- Holds a floor scrubber's pad centred and up against its rotating driver. The operator changes pads by hand, without tools.
- Datum: the driver's flat underside, z up.
- Driver: a floor 4 mm thick with a central hole, 84 mm across below and 83.8 mm above. There is 22 mm of free height over that floor.
- Pad: 22 mm thick and soft, with an 86 mm centre hole. The floor is at z -22.
- The pad may wear by 6 mm, and nothing hard may then touch the floor.
- The driver itself turns the pad; this piece only has to hold it up.
- Water and detergent.
- 2,000 a year.

The operator needs something that snaps in and lets go by hand, so this is one injection-moulded ring of polypropylene, which bends often without cracking.

A flange 116 mm across and 2 mm thick pinches the pad's inner edge to about 11.5 mm. Its underside is at z -14, or 8 mm above the floor, so 6 mm of wear still leaves 2 mm.

The neck fills the driver's hole and centres the pad. Two opposite fingers, 20 mm wide, rise through the hole, and their barbs rest on the driver's floor with 0.1 mm of play. Slots beside the fingers reach down to z -10, which gives them 14 mm of free length below the barb. Snapping in bends each by 0.65 mm, a strain of about 2 % at the curved finger's edges. Between the fingers the neck stops at z 3, below the driver's top face. To let go, the operator squeezes the two fingers together above the driver's floor.

CAD program (FreeCAD, mm):

```python
"""Pad retainer."""

import FreeCAD as App
import Part
from FreeCAD import Vector

T = 4
CENTRE_D = 84
RETAINER = (58, -14, T + 0.1)

r, (rim, z, barb) = CENTRE_D / 2, RETAINER

# the flange pinches the pad; two fingers snap into the driver and are squeezed to let go
profile = [(r - 3, z), (rim, z), (rim, z + 2), (r - 0.1, z + 2.5), (r - 0.15, barb), (r + 0.55, barb), (r - 0.8, T + 4), (r - 2.6, T + 4)]
wire = Part.makePolygon([Vector(x, 0, h) for x, h in profile + profile[:1]])
p = Part.Face(wire).revolve(Vector(0, 0, 0), Vector(0, 0, 1), 360)

profile = [(10, T + 5), (10.3, z + 4), (14.7, z + 4), (15, T - 1), (rim, T - 1), (rim, T + 5)]
wire = Part.makePolygon([Vector(x, -rim, h) for x, h in profile + profile[:1]])
gap = Part.Face(wire).extrude(Vector(0, 2 * rim, 0))

result = p.cut(gap).cut(gap.mirror(Vector(0, 0, 0), Vector(1, 0, 0)))
Part.show(result)
```
